This is the back panel of a vest that holds a load-carrying frame to its wearer. Measure from the body's middle and from a datum level at the lower edge of the chest panels. A flat metal yoke lies behind the panel's top and is fixed by two nuts with 7 mm barrels, 40 mm either side at 188 mm up. Two 60 mm shoulder straps join at 200 mm up, centred 66 mm out, and pull with about 105 N each. Four strap locks, 33 mm long across the back, sit 73 mm out, at roughly 40 mm above and 60 mm below the datum. A jointed spine runs close behind and bends forward with the wearer, who sweats and moves his shoulder blades. Fifty are needed yearly.

The panel must spread strap pull over the back, yet leave room for the spine, the shoulder blades and air. I cut it from 5 mm padded nylon with sealed edges.

It is 196 mm wide, which takes both shoulder straps, whose outer edges lie 96 mm out. Below 160 mm it leans 10° forward into the hollow of the back, so its lower edge lies about 48 mm further from the spine.

Between the shoulder blades it narrows to 110 mm. Two windows let air through: 104 × 160 mm below and 56 × 66 mm above. Beside the larger one, strips of 46 mm remain, enough for the 33 mm locks. The nut holes are 8 mm, 1 mm over the barrels. All window corners have 25 mm radii, so that the cloth does not tear from them.

The part in CadQuery (millimetres):

```python
"""Vest back."""

import math
import cadquery as cq

THIN = 3.04
SPINE_Y = 160
HEAD_FRONT = 15
YOKE_THICK = THIN
HARNESS_SCREWS, HARNESS_NUT = [(40, 188), (64, 216)], (7, 3.5, 18, 1.2)  # through vest and straps; barrel, length, flange, height
VEST_Y, VEST_PAD, VEST_WIDTH, VEST_Z, VEST_FOLD, VEST_LEAN = SPINE_Y - HEAD_FRONT - YOKE_THICK, 5, 196, (-116, 200), 160, 10
VEST_WAIST, VEST_WINDOWS = (110, 68, 120, 175), [(104, 160, -20), (56, 66, 113)]  # width and heights between the shoulder blades; air holes and their middles
LEFT, RIGHT = 1, -1
SIDES = (LEFT, RIGHT)
BEND_RADIUS = 60
BEND_REACH = BEND_RADIUS * math.tan(math.radians(VEST_LEAN / 2))  # from the fold to either end of the bend
BEND_START = VEST_FOLD + BEND_REACH  # heights in the blank, from the top down
BEND_END = BEND_START - BEND_RADIUS * math.radians(VEST_LEAN)


def sin(degrees):
    return math.sin(math.radians(degrees))


def cos(degrees):
    return math.cos(math.radians(degrees))


VEST_UPPER = cq.Plane((0, VEST_Y, 0), (-1, 0, 0), (0, 1, 0))
VEST_LOWER = cq.Plane((0, VEST_Y, VEST_FOLD), (-1, 0, 0), (0, cos(VEST_LEAN), -sin(VEST_LEAN)))


def vest_back_blank():
    """The pad before it is bent, with its outer side on XY."""
    (low, high), wide, (waist, ribs, blades, yoke), (x, z) = VEST_Z, VEST_WIDTH / 2, VEST_WAIST, HARNESS_SCREWS[0]
    half = [(wide, low, 8), (wide, ribs, 10), (waist / 2, ribs + 15, 15), (waist / 2, blades + 20, 15), (wide, yoke, 10), (wide, high, 1)]
    corners = [(u, v) for u, v, r in half] + [(-u, v) for u, v, r in half[::-1]]
    blank = cq.Workplane("XY").polyline(corners).close().extrude(-VEST_PAD)
    for u, v, r in half:
        blank = (
            blank.edges("|Z")
            .filter(lambda e: abs(abs(e.Center().x) - u) < 0.01 and abs(e.Center().y - v) < 0.01)
            .fillet(r)
        )

    # holes for the harness nuts
    blank = blank.cut(
        cq.Workplane("XY")
        .pushPoints([(way * x, z) for way in SIDES])
        .circle((HARNESS_NUT[0] + 1) / 2)
        .extrude(-VEST_PAD)
    )
    for width, height, middle in VEST_WINDOWS:
        blank = blank.cut(
            cq.Workplane("XY").center(0, middle).rect(width, height).extrude(-VEST_PAD).edges("|Z").fillet(25)
        )
    return blank


def bend_edge(way, radius):
    """The slanting side of the vest as it winds round the bend, at some radius."""
    waist, _, blades, yoke = VEST_WAIST
    slope = (VEST_WIDTH / 2 - waist / 2) / (yoke - blades - 20)
    points = []
    for angle in range(-2, VEST_LEAN + 3):
        height = BEND_START - BEND_RADIUS * math.radians(angle)
        across = waist / 2 + (height - blades - 20) * slope
        points.append(cq.Vector(
            way * across,
            VEST_Y - BEND_RADIUS + radius * cos(angle),
            BEND_START - radius * sin(angle),
        ))
    return cq.Edge.makeSpline(points)


def vest_back_bend():
    """The rolled strip between the two flats, with its sides square to the sheet."""
    strip = (
        cq.Workplane("XY", origin=(0, VEST_Y - BEND_RADIUS, BEND_START))
        .center(0, 0)
        .moveTo(0, BEND_RADIUS - VEST_PAD / 2)
        .rect(VEST_WIDTH, VEST_PAD)
        .revolve(VEST_LEAN, (0, 0, 0), (-1, 0, 0))
    )
    sides = [
        cq.Face.makeRuledSurface(bend_edge(way, BEND_RADIUS - 2 * VEST_PAD), bend_edge(way, BEND_RADIUS + VEST_PAD))
        for way in SIDES
    ]
    return max(strip.val().split(*sides).Solids(), key=lambda piece: piece.Volume())


def make_vest_back():
    """Flat under the yoke; below, it leans into the hollow of the back, which leaves the spine room to bend"""
    blank = vest_back_blank()
    block = cq.Workplane("XY").box(400, 400, 40, centered=(True, False, True))
    upper = blank.intersect(block.translate((0, BEND_START, 0)))
    lower = blank.intersect(block.translate((0, BEND_END - 400, 0))).translate((0, -BEND_END - BEND_REACH, 0))
    return (
        cq.Workplane(obj=upper.val().moved(cq.Location(VEST_UPPER)))
        .union(cq.Workplane(obj=vest_back_bend()))
        .union(cq.Workplane(obj=lower.val().moved(cq.Location(VEST_LOWER))))
    )


result = make_vest_back()
```
